- Housing of a wafer arm's first link; it swings 180° and encloses a belt drive.
- Datum: shoulder axis; elbow at x 64; z = 0 at the lid's underside.
- Shoulder shaft: 32 mm flange, top at z 21, with a 10 mm pilot 2 mm high; four M3 threads on a 24 mm circle.
- Lid: 4 mm thick, ends R34.35 and R23.35. It carries the elbow post. 3 mm dowel hole at x 84.5, slot at x -31.5; M3 holes at (-8.2, ±30.4), (42.7, ±24.5), (80.8, ±11.8).
- Pulleys: 50 mm across at the shoulder, 26 at the elbow, below z 17.
- At the elbow a 27 mm sleeve turns, reaching up to z 28.
- Belt tensioner at (38, 6): 14 mm head, top at z 21.5, set from above with the link shut.
- The next link passes at z 27.
- Torque 1.8 Nm, tilting load 1.6 Nm.
- Clean air; static charge must pass.
- 60 a year.

A belt sheds particles, so the link is a box, with its large opening below, where the lid closes it.

- **Milled 7075, nickelled.** At 60 a year milling needs no mould. Nickel conducts, where an anodised coat would stop the static charge.
- **Closed section.** At mid-stroke the wafer hangs to one side of the link and twists it. A box with its lid screwed on resists this far better than an open channel.
- **Length set by dowels.** The shaft's pilot bore and the two dowel holes are finished in one set-up. The lid, and the elbow post on it, therefore sit at the right distance.
- **Walls 7.5 mm thick.** They hold the M3 threads and the dowels, and leave a ledge for the lid. The pocket clears the large pulley by 3.5 mm.
- **Roof 4 mm thick.** Countersunk screws keep its top flat under the next link.
- **Two close openings.** A 28 mm hole leaves about 0.5 mm round the sleeve; a 14.5 mm window leaves 0.25 mm round the tensioner's head.

CAD program (build123d, mm):

```python
"""Inner link."""

import math
from build123d import *

PITCH = {2.5: 0.45, 3: 0.5, 4: 0.7, 5: 0.8, 6: 1.0}
CLEARANCE = {2.5: 2.9, 3: 3.4, 4: 4.5, 5: 5.5, 6: 6.6}
SUNK_HEAD = 2.24
DOWEL_D, DOWEL_L, DOWEL_PRESS = 3, 8, 0.02  # ISO 2338, pressed into one piece and sliding in the other
LEAD_IN = 0.3
PILOT_L = 2
DOWEL_DEPTH = DOWEL_L / 2 + 0.5
LINK = 64  # between the joints of each link
LINK_FLOOR = 4
LINK_CHAMFER = 0.8
INNER_T = 25
INNER_R = (36, 25)
INNER_WALL = 7.5
INNER_RIM = 1.5
LID_SCREW_INSET = 4.5
LID_DOWELS = [(LID_SCREW_INSET - INNER_R[0], 0), (LINK + INNER_R[1] - LID_SCREW_INSET, 0)]
IDLER_SPOT = (38, 6)
IDLER_WINDOW = 14.5
SHOULDER_PULLEY_PCD = 31
SHAFT_PCD = 24
SHAFT_PILOT = 10
SLEEVE_D = 27
SLEEVE_PCD = 21.5
WRIST_PCD = 22
DOWN = (Align.CENTER, Align.CENTER, Align.MAX)
CUT = Mode.SUBTRACT
CENTRE = [(0, 0)]


def on_z(z, spots=CENTRE, way=1):
    return [Location(Plane((x, y, z), x_dir=(1, 0, 0), z_dir=(0, 0, way))) for x, y in spots]


def polar(r, degrees, x=0):
    return x + r * math.cos(math.radians(degrees)), r * math.sin(math.radians(degrees))


def bolt_circle(pcd, count, start=45, x=0):
    return [polar(pcd / 2, start + 360 * k / count, x) for k in range(count)]


def holes(places, d, depth):
    with Locations(*places):
        Cylinder(d / 2, depth, align=DOWN, mode=CUT)


def drilled(places, d, depth):
    """Blind holes that end in the point of a 118 degree drill."""
    holes(places, d, depth)
    with Locations(*(p * Pos(0, 0, -depth) for p in places)):
        Cone(0, d / 2, d / 2 / math.tan(math.radians(59)), align=DOWN, mode=CUT)


def tapped(places, m, depth):
    """Blind threads, drilled three pitches deeper."""
    drilled(places, m - PITCH[m], depth + 3 * PITCH[m])
    holes(places, m, depth)


def lead_ins(places, d):
    with Locations(*places):
        Cone(d / 2, d / 2 + LEAD_IN, LEAD_IN, align=DOWN, mode=CUT)


def seats(places, d, depth):
    """H7 bores for bearings and pilots."""
    holes(places, d, depth)
    lead_ins(places, d)


def dowel_holes(places, press=0):
    """Blind reamed holes for half a dowel each."""
    drilled(places, DOWEL_D - 0.2, DOWEL_DEPTH + 1)
    seats(places, DOWEL_D - press, DOWEL_DEPTH)


def countersunk(places, m, depth):
    holes(places, CLEARANCE[m], depth)
    with Locations(*places):
        Cone(m / 2, SUNK_HEAD * m / 2, (SUNK_HEAD - 1) * m / 2, align=DOWN, mode=CUT)


def link_outline(radii, z, inset=0):
    """Two circles, a link's length apart, and the tangents between them."""
    near, far = (r - inset for r in radii)
    lean = math.degrees(math.acos((near - far) / LINK))
    with BuildSketch(Plane.XY.offset(z)) as outline:
        with BuildLine():
            ThreePointArc(polar(near, lean), (-near, 0), polar(near, -lean))
            Line(polar(near, -lean), polar(far, -lean, LINK))
            ThreePointArc(polar(far, -lean, LINK), (LINK + far, 0), polar(far, lean, LINK))
            Line(polar(far, lean, LINK), polar(near, lean))
        make_face()
    return outline.sketch


def inner_lid_screws():
    near, far = (r - LID_SCREW_INSET for r in INNER_R)
    lean = math.degrees(math.acos((near - far) / LINK))
    return [spot for side in (1, -1) for spot in (polar(near, 105 * side), polar(0.4 * near + 0.6 * far, lean * side, 0.6 * LINK), polar(far, 35 * side, LINK))]


FAR_JOINT = [(LINK, 0)]
PULLEY_SCREWS, SHAFT_SCREWS, SLEEVE_SCREWS, BLADE_SCREWS = (bolt_circle(pcd, 4) for pcd in (SHOULDER_PULLEY_PCD, SHAFT_PCD, SLEEVE_PCD, WRIST_PCD))

with BuildPart() as part:
    extrude(link_outline(INNER_R, 0), INNER_T)
    chamfer(part.edges().group_by(Axis.Z)[-1], LINK_CHAMFER)
    extrude(link_outline(INNER_R, 0, INNER_RIM), LINK_FLOOR, mode=CUT)
    extrude(link_outline(INNER_R, 0, INNER_WALL), INNER_T - LINK_FLOOR, mode=CUT)
    tapped(on_z(LINK_FLOOR, inner_lid_screws(), -1), 3, 7)
    dowel_holes(on_z(LINK_FLOOR, LID_DOWELS, -1), DOWEL_PRESS)
    seats(on_z(INNER_T - LINK_FLOOR, way=-1), SHAFT_PILOT, PILOT_L + 0.5)
    countersunk(on_z(INNER_T, SHAFT_SCREWS), 3, LINK_FLOOR)
    holes(on_z(INNER_T, FAR_JOINT), SLEEVE_D + 1, LINK_FLOOR)
    holes(on_z(INNER_T, [IDLER_SPOT]), IDLER_WINDOW, LINK_FLOOR)

result = part.part
```
